This bracket hangs the right side of a 1U box in a 19-inch rack and lets the box be set back by 0 to 40 mm; a mirrored one serves the left, and 5,000 of each hand are needed a year. In mm from the box's centre line (x), the front of the bracket's flange (y, rearwards; the flange's back lies on the rack) and the box's underside (z), the rack's M6 holes are at x 232.55, z 5.9 and 37.7, the panel may reach x 241.3 and z 43.6, and nothing behind the panel may pass x 225. The box offers two flat M4 nut faces at x 219, at y 21, z 25 and y 74, z 17 in the forward setting, for screws with heads 3.1 high, and loads the bracket with up to 5 N·m that tips it about the rack holes.

Thickness comes from the tipping moment. Over holes 31.75 mm apart, 5 N·m makes a push or pull of 157 N at each, 11.5 mm out from the leg. In 2 mm steel, with half the flange's height working, that is about 125 MPa; 1.2 mm would see some 350 MPa and yield.

The ear is an L of DC01, laser-cut, bent once, tumbled and powder-coated. The same blank bent the other way gives the left hand, so one cutting file serves both.

The leg has two slots of 44 x 4.5 mm, which give an M4 screw its 40 mm of travel. It is 122 mm long, 6 mm past the rear slot, and 34 mm high. With 2 mm of leg and a 3.1 mm head, the outermost point is x 224.1, inside the limit. Rack slots of 10.3 x 7 mm leave sideways room for the M6 screws.

The model, in CadQuery:

```python
"""Right ear."""

import cadquery as cq

CORNER_R = 2
HEIGHT = 43.6  # 1U, IEC 60297
MID = HEIGHT / 2
WIDTH = 436
EAR_T = 2
PANEL_W, RACK_X, RACK_Z = 482.6, 465.1, 31.75
RACK_SLOT = (10.3, 7)  # for M6
LEG_L, LEG_H, SHOULDER = 122, 34, 9
EAR_SCREWS = [(21, 25), (74, 17)]  # y, z; staggered, as are their slots
EAR_SCREW_D, EAR_SLOT, SETBACK = 4, 4.5, 40
NUT_HEAD = 1
EAR_X = WIDTH / 2 + NUT_HEAD

ear = (
    cq.Workplane("XY")
    .moveTo(EAR_X, LEG_L)
    .lineTo(EAR_X, 2 * EAR_T)
    .tangentArcPoint((2 * EAR_T, -2 * EAR_T))
    .lineTo(PANEL_W / 2, 0)
    .lineTo(PANEL_W / 2, EAR_T)
    .lineTo(EAR_X + 2 * EAR_T, EAR_T)
    .tangentArcPoint((-EAR_T, EAR_T))
    .lineTo(EAR_X + EAR_T, LEG_L)
    .close()
    .extrude(HEIGHT)
)

# the leg is lower than the flange
ear = ear.cut(
    cq.Workplane("XY")
    .box(EAR_T, LEG_L, HEIGHT, centered=False)
    .translate((EAR_X, SHOULDER, LEG_H))
)

corners = ear.edges("|X").filter(lambda e: e.Center().y > 2 * EAR_T)
ear = corners.add(ear.edges("|Y and >X")).fillet(CORNER_R)

rack_slots = (
    cq.Workplane("XZ")
    .pushPoints([(RACK_X / 2, MID - RACK_Z / 2), (RACK_X / 2, MID + RACK_Z / 2)])
    .slot2D(*RACK_SLOT)
    .extrude(-EAR_T)
)
screw_slots = (
    cq.Workplane("YZ")
    .workplane(offset=EAR_X)
    .pushPoints([(y + SETBACK / 2, z) for y, z in EAR_SCREWS])
    .slot2D(SETBACK + EAR_SCREW_D, EAR_SLOT)
    .extrude(EAR_T)
)

result = ear.cut(rack_slots).cut(screw_slots)
```
